This is the backbone of a jumping stilt: it joins the foot platform, two bracing rods and the head of a bowed spring that runs down behind it. Heights are from the heel bolt, an M8 through platform walls 35 mm apart. The rods' eyes share an M8 bolt at 256 mm, one on each side. Two M6 bolts at 281 and 317 mm pass from back to front and clamp on a knee support. At 396 mm the spring's head turns 42° on an 11.95 mm sleeve in two flanged 12 × 14 mm bushes, inside a fork 43.6 mm wide. The spring there is 30 mm wide and starts 8.5 mm behind the pivot's axis, with M6 nuts 21 mm above and below it. A hard landing pulls this pivot 2.4 kN up and 0.9 kN back. It works outdoors, and 4,000 are needed a year.

Bending governs: 914 N × 140 mm gives 128 Nm at the rods' bolt. A 6061-T6 box tube, 30 × 35 × 2 mm, fits the platform's walls and is simply sawn to length. Its weakest section is 205 mm up, where 18 mm holes pierce front and back: 102 Nm / 1,280 mm³ = 80 MPa nominal.

The rods' bolt lies on the centre line, where bending stress is least. At this bolt and the heel bolt, the near wall is opened to 14 mm. A spacer goes in there, and the bolt clamps it against the far wall without crushing the tube.

The top is rounded about the pivot. The back is open 31 mm wide from 32 mm below the pivot, so that the 30 mm spring can enter the tube and turn; a 14 mm slot in front clears its nuts. All holes and openings are cut from the side and the back. The bare alloy resists rain well.

CAD program (CadQuery, mm):

```python
"""Upright. The heel bolt is at z = 452, and the back faces +x."""

import cadquery as cq

top_pivot = (0, 848)
heel_bolt = (0, 452)
stay_bolt = (0, 708)  # on the upright's centre line, where its bending stress is least
inner_w = 35  # between the platform's walls; across the upright
m6_hole = 6.6
m8_hole = 8.4
seat_d = 14
upright_d, upright_wall, upright_foot = 30, 2, 439
notch_w, notch_z, notch_r = (14, inner_w - 2 * upright_wall), (845, 816), 6  # front and back
hole_d, side_holes, front_holes = 18, range(502, 686, 61), (596, 657)
clamp_z = 751
clamp_pitch = 36

upright_side_holes = [(top_pivot, seat_d), (stay_bolt, m8_hole), (heel_bolt, m8_hole), *[((0, z), hole_d) for z in side_holes]]
spacer_seats = (heel_bolt, stay_bolt)
clamp_rows = (clamp_z - clamp_pitch / 2, clamp_z + clamp_pitch / 2)

height = top_pivot[1] + upright_d / 2 - upright_foot
part = (
    cq.Workplane("XY", origin=(0, 0, upright_foot))
    .rect(upright_d, inner_w)
    .extrude(height)
    .edges("|Z")
    .fillet(upright_wall)
)
part = part.cut(
    cq.Workplane("XY", origin=(0, 0, upright_foot))
    .rect(upright_d - 2 * upright_wall, inner_w - 2 * upright_wall)
    .extrude(height)
)

# the top is round about the pivot
part = part.intersect(
    cq.Workplane("XZ")
    .moveTo(-upright_d / 2, upright_foot)
    .lineTo(upright_d / 2, upright_foot)
    .lineTo(upright_d / 2, top_pivot[1])
    .threePointArc((0, top_pivot[1] + upright_d / 2), (-upright_d / 2, top_pivot[1]))
    .close()
    .extrude(inner_w, both=True)
)

for point, d in upright_side_holes:
    part = part.cut(cq.Workplane("XZ").moveTo(*point).circle(d / 2).extrude(inner_w, both=True))
part = part.cut(
    cq.Workplane("XZ", origin=(0, -inner_w / 2, 0))
    .pushPoints(spacer_seats)
    .circle(seat_d / 2)
    .extrude(-upright_wall)
)
for rows, d in ((clamp_rows, m6_hole), (front_holes, hole_d)):
    part = part.cut(
        cq.Workplane("YZ")
        .pushPoints([(0, z) for z in rows])
        .circle(d / 2)
        .extrude(upright_d, both=True)
    )

for sign, width, z in zip((-1, 1), notch_w, notch_z):  # room for the spring and its nuts
    part = part.cut(
        cq.Workplane("XY", origin=(sign * (upright_d - upright_wall) / 2, 0, z))
        .box(upright_wall, width, 80, centered=(True, True, False))
        .edges("|X")
        .fillet(notch_r)
    )

result = part
```
